Job: the top cover of a pocket quadcopter, which also gives the user its on/off button and lets warm air out near the tail. Origin at the body's centre on the floor, y to the nose, z up; mm.

- It stands on the deck, top face z 21.8, y −31.7 to 34.6, half width about 11.2. The deck's rim rises to z 22.4; from y −8 to 13 the hull's sides take its place and rise to z 24.8.
- Screws come up through the deck: 1.4 mm at (±6.5, 29.7), 1.2 mm at (±7, −24.5).
- Push switch at (0, −7.5): plunger top z 25.0, travel 0.15, 1.5 N.
- A foam pad, 3 × 3.5, on the pressure sensor at (6, −2.8) needs a backing at z 26.2.
- A lamp lens, 9 wide, fills the nose from z 21.8 to 24.7.
- Folded motor pods, 8.4 across and z 24.9 high, stand at (±16, ±7.1). They taper to 8.1 at z 23.7, and from z 23.2 up each has a slot, 2.4 wide, that faces the cover at y ±7.6.
- The battery's finger grip, 8.4 wide, rises at the tail behind y −32.
- A hand may press with 20 N at (0, 6).
- 200,000 a year, used dry.

A separate button would be one more moulding to fit, so I cut it out of the shell. A 1 mm keyhole slit frees a tab 8 mm long from root to centre, with a pin that ends 0.3 mm above the switch. Pressing it moves the tab 0.45 mm. In a 1.1 mm wall that strains the root by 1.5 × 1.1 × 0.45/8² = 1.2%, which ABS takes.

The shell is an ABS injection moulding with a slightly arched top and blended shoulders. Four 3 mm bosses stand on the deck and carry the hand's load down; the shell still needs a press test at 20 N.

The lower edge arches up to z 24.9 amidships, because the skirt would otherwise meet the folded pods. It comes closest to the rear pods, where their slots face it. At y −8 its edge is 23.3 − 23.2 = 0.1 mm higher than the slot's floor. At y −6.4, where the pod's wall begins again, the skirt is 11.81 from the middle and the wall 12.00, which leaves 0.19 mm. A notch in the tail clears the battery's grip, and another in the nose takes the lens. Five slots, 0.7 mm wide, form the grille near the tail. A small land inside backs the foam.

The part in FreeCAD (millimetres):

```python
"""Canopy."""

import math
import FreeCAD as App
import Part
from FreeCAD import Vector

WALL = 1.0
DRAFT = 1.0
GAP, LEAD = 0.1, 0.3  # between mouldings; lead-in chamfers
SEAM = 20.8
DECK_TOP = 21.8
CURB_TOP = 22.4
CANOPY_ROWS = [
    (-36, 23.3, 6.0, 10.2, 22.5, 11.3), (-30, 25.2, 6.2, 10.6, 24.0, 12.0), (-24, 26.3, 6.3, 10.8, 24.8, 12.3),
    (-18, 26.9, 6.4, 11.0, 25.2, 12.5), (-12, 27.3, 6.4, 11.1, 25.5, 12.6), (-6, 27.7, 6.5, 11.2, 25.8, 12.7),
    (0, 28.0, 6.5, 11.3, 26.1, 12.8), (6, 28.2, 6.6, 11.3, 26.3, 12.8), (12, 28.2, 6.6, 11.2, 26.3, 12.8),
    (18, 28.1, 6.7, 11.0, 26.3, 12.7), (24, 27.9, 6.8, 10.7, 26.2, 12.5), (30, 27.4, 6.8, 10.2, 25.9, 11.9),
    (36, 26.6, 6.6, 9.2, 25.4, 10.6),
]
CROWN, SKIRT_Z, CANOPY_WALL = 0.25, 21, 1.1  # camber of the top panel; height at which the skirt's width is given; wall
SHOULDER_BLEND = 2.0  # rounds the outer crease
TAIL_Y = -35.5
HULL_TAIL = -32
NOSE_Y = 35.8
WAIST = [(-8, 23.3), (-3, 24.9), (5, 24.9), (13, 22.5)]  # y, z of the arch in the skirt, where the pods fold in
CANOPY_EDGE = [(-40, DECK_TOP + GAP), (-33, DECK_TOP + GAP), (HULL_TAIL, 22.6), (-23, 23.3), *WAIST, (40, CURB_TOP + GAP)]
NOTCH_HALF, NOTCH_Y = 4.5, -31.7
TRIM_X, NOSE_BOW, TAIL_HALF, TAIL_CORNER = 14, 2.6, 9.6, 3.4  # how far nose and tail have fallen back at x = TRIM_X
GRILLE_DISH = 0.25
GRILLE_Y, GRILLE_OVAL, GRILLE_PITCH, GRILLE_SLOT, GRILLE_LENGTHS = -26.4, (5.0, 4.0), 1.8, 0.7, (2.8, 5.0, 5.8, 5.0, 2.8)
BUTTON_Y, BUTTON_R, BUTTON_NECK, BUTTON_ROOT, BUTTON_SLIT = -7.5, 2.3, 3.4, -15.5, 1.0
BUTTON_PIN = 1.6
BUTTON_GAP = 0.3
FRONT_SCREW, REAR_SCREW, FRONT_PILOT, REAR_PILOT = (6.5, 29.7), (7, -24.5), 4, 3  # places and depths
BOSS_D = 3.0
PILOT_D = 1.1
SMALL_PILOT = 0.9
CANOPY_PILOTS = ((FRONT_SCREW, PILOT_D, FRONT_PILOT), (REAR_SCREW, SMALL_PILOT, REAR_PILOT))
BOARD_Z = 22.6
BOARD_T = 0.8
BAROMETER_AT = (6, -2.8)
FOAM_SIZE = (3, 3.5, 2.5)
FOAM_TOP = 26.2
SWITCH_HIGH = 1.6
LENS_HALF = 4.5
LENS_Y = (32.0, 35.3)
LENS_TOP = 24.7
BOARD_TOP = BOARD_Z + BOARD_T
UP = Vector(0, 0, 10)


def slope(degrees):
    return math.tan(math.radians(degrees))


def both_sides(points):
    """A closed outline from its right half."""
    return [*points, *((-x, y) for x, y in reversed(points) if x)]


def flip(v):
    """The same point on the other side."""
    return Vector(-v.x, v.y, v.z)


def line(a, b):
    return Part.LineSegment(a, b).toShape()


def arc(a, b, c):
    return Part.Arc(a, b, c).toShape()


def rounded(a, corner, b, r):
    """Start, middle and end of the arc that rounds a corner between a and b."""
    u, v = (a - corner).normalize(), (b - corner).normalize()
    half = u.getAngle(v) / 2
    middle = (u + v).normalize()
    reach = r / math.tan(half)
    return corner + u * reach, corner + middle * (r / math.sin(half) - r), corner + v * reach


def boss(x, y, d, z0, z1, draft=0.0):
    """A round boss or pin, d across at z0."""
    return Part.makeCone(d / 2, d / 2 - (z1 - z0) * slope(draft), z1 - z0, Vector(x, y, z0))


def bore(x, y, d, z0, z1, lead):
    """A hole, d across, with a lead-in chamfer at its mouth at z0."""
    hole = Part.makeCylinder(d / 2, z1 - z0, Vector(x, y, z0))
    return hole.fuse(Part.makeCone(d / 2 + lead, d / 2, lead, Vector(x, y, z0))).removeSplitter()


def canopy_loft(inset):
    """The canopy's skin, or a surface that far inside it."""
    sections = []
    for k, (y, top, x1, x2, z2, x3) in enumerate(CANOPY_ROWS):
        a, b = CANOPY_ROWS[max(k - 1, 0)], CANOPY_ROWS[min(k + 1, len(CANOPY_ROWS) - 1)]
        drop = inset * math.hypot(1, (b[1] - a[1]) / (b[0] - a[0]))
        inner = Vector(x1 - 0.2 * inset, y, top - CROWN - drop)
        outer = Vector(x2 - 0.8 * inset, y, z2 - 0.75 * drop)
        skirt = Vector(x3 - 1.1 * inset, y, SKIRT_Z)
        start, middle, end = rounded(inner, outer, skirt, SHOULDER_BLEND - inset)
        sections.append(Part.Wire([
            arc(flip(inner), Vector(0, y, top - drop), inner),
            line(inner, start),
            arc(start, middle, end),
            line(end, skirt),
            line(skirt, flip(skirt)),
            line(flip(skirt), flip(end)),
            arc(flip(end), flip(middle), flip(start)),
            line(flip(start), flip(inner)),
        ]))
    return Part.makeLoft(sections, True, False, False, 8)


def canopy_body(inset):
    """The loft, trimmed to the bowed nose and the notched tail."""
    sections = []
    for z in (SKIRT_Z + 0.2, 30):
        back = inset + (z - SKIRT_Z) * slope(2 * DRAFT)
        tail, nose, notch = TAIL_Y - GAP + back, NOSE_Y - back, NOTCH_HALF + back
        bow = arc(Vector(TRIM_X, nose - NOSE_BOW, z), Vector(0, nose, z), Vector(-TRIM_X, nose - NOSE_BOW, z))
        points = both_sides([
            (-TRIM_X, nose - NOSE_BOW), (-TRIM_X, tail + TAIL_CORNER + 0.3 * back),
            (0.3 * back - TAIL_HALF, tail), (-notch, tail), (-notch, NOTCH_Y + back),
        ])
        sides = [line(Vector(*p, z), Vector(*q, z)) for p, q in zip(points, points[1:])]
        sections.append(Part.Wire([bow, *sides]))
    return Part.makeLoft(sections, True, True).common(canopy_loft(inset))


def under_canopy():
    """All that lies below the canopy's edge."""
    points = [Vector(-40, y, z) for y, z in [*CANOPY_EDGE, (40, 0), (-40, 0)]]
    return Part.Face(Part.makePolygon([*points, points[0]])).extrude(Vector(80, 0, 0))


def oval(y, rx, ry):
    """An upright elliptical column."""
    edge = Part.Ellipse(Vector(0, y, SEAM), rx, ry).toShape()
    return Part.Face(Part.Wire([edge])).extrude(UP)


def slot(x, y, length, width):
    """An upright column with round ends, its length along y."""
    r, half = width / 2, (length - width) / 2
    a, b = Vector(x + r, y + half, SEAM), Vector(x - r, y + half, SEAM)
    c, d = Vector(x - r, y - half, SEAM), Vector(x + r, y - half, SEAM)
    wire = Part.Wire([
        arc(a, Vector(x, y + half + r, SEAM), b), line(b, c),
        arc(c, Vector(x, y - half - r, SEAM), d), line(d, a),
    ])
    return Part.Face(wire).extrude(UP)


def keyhole(grow):
    """The button and its neck, grown all round but at the root."""
    r, half = BUTTON_R + grow, BUTTON_NECK / 2 + grow
    a = Vector(half, BUTTON_Y - math.sqrt(r**2 - half**2), SEAM)
    root = Vector(half, BUTTON_ROOT, SEAM)
    wire = Part.Wire([
        arc(a, Vector(0, BUTTON_Y + r, SEAM), flip(a)),
        line(flip(a), flip(root)), line(flip(root), root), line(root, a),
    ])
    return Part.Face(wire).extrude(UP)


dish = oval(GRILLE_Y, *GRILLE_OVAL).cut(canopy_loft(GRILLE_DISH))

# keeps the wall under the dish
backing = oval(GRILLE_Y + 0.4, GRILLE_OVAL[0] + 0.2, GRILLE_OVAL[1] + 0.6).cut(canopy_loft(CANOPY_WALL + GRILLE_DISH))

room = canopy_body(CANOPY_WALL).cut(backing)

posts = []
for side in (1, -1):
    for x, y in (FRONT_SCREW, REAR_SCREW):
        posts.append(boss(side * x, y, BOSS_D, DECK_TOP, 30, -DRAFT))
posts.append(boss(0, BUTTON_Y, BUTTON_PIN, BOARD_TOP + SWITCH_HIGH + BUTTON_GAP, 30, -DRAFT))
# land for the foam that bears on the barometer
posts.append(Part.makeBox(*FOAM_SIZE, Vector(BAROMETER_AT[0] - FOAM_SIZE[0] / 2, BAROMETER_AT[1] - FOAM_SIZE[1] / 2, FOAM_TOP)))
inside = canopy_loft(WALL / 2)
posts = [post.common(inside) for post in posts]

canopy = canopy_body(0).cut(room)
canopy = canopy.cut(under_canopy())
canopy = canopy.cut(dish)
for k, length in enumerate(GRILLE_LENGTHS, start=-2):
    canopy = canopy.cut(slot(k * GRILLE_PITCH, GRILLE_Y, length, GRILLE_SLOT))
canopy = canopy.cut(keyhole(BUTTON_SLIT).cut(keyhole(0)))  # the keyhole slit frees the button
canopy = canopy.cut(Part.makeBox(
    2 * (LENS_HALF + GAP), 40 - LENS_Y[0], LENS_TOP + 1.5 * GAP - SEAM, Vector(-LENS_HALF - GAP, LENS_Y[0], SEAM)))
canopy = canopy.multiFuse(posts).removeSplitter()
for side in (1, -1):
    for (x, y), d, deep in CANOPY_PILOTS:
        canopy = canopy.cut(bore(side * x, y, d, DECK_TOP, DECK_TOP + deep, LEAD))

result = canopy.removeSplitter()
Part.show(result)
```
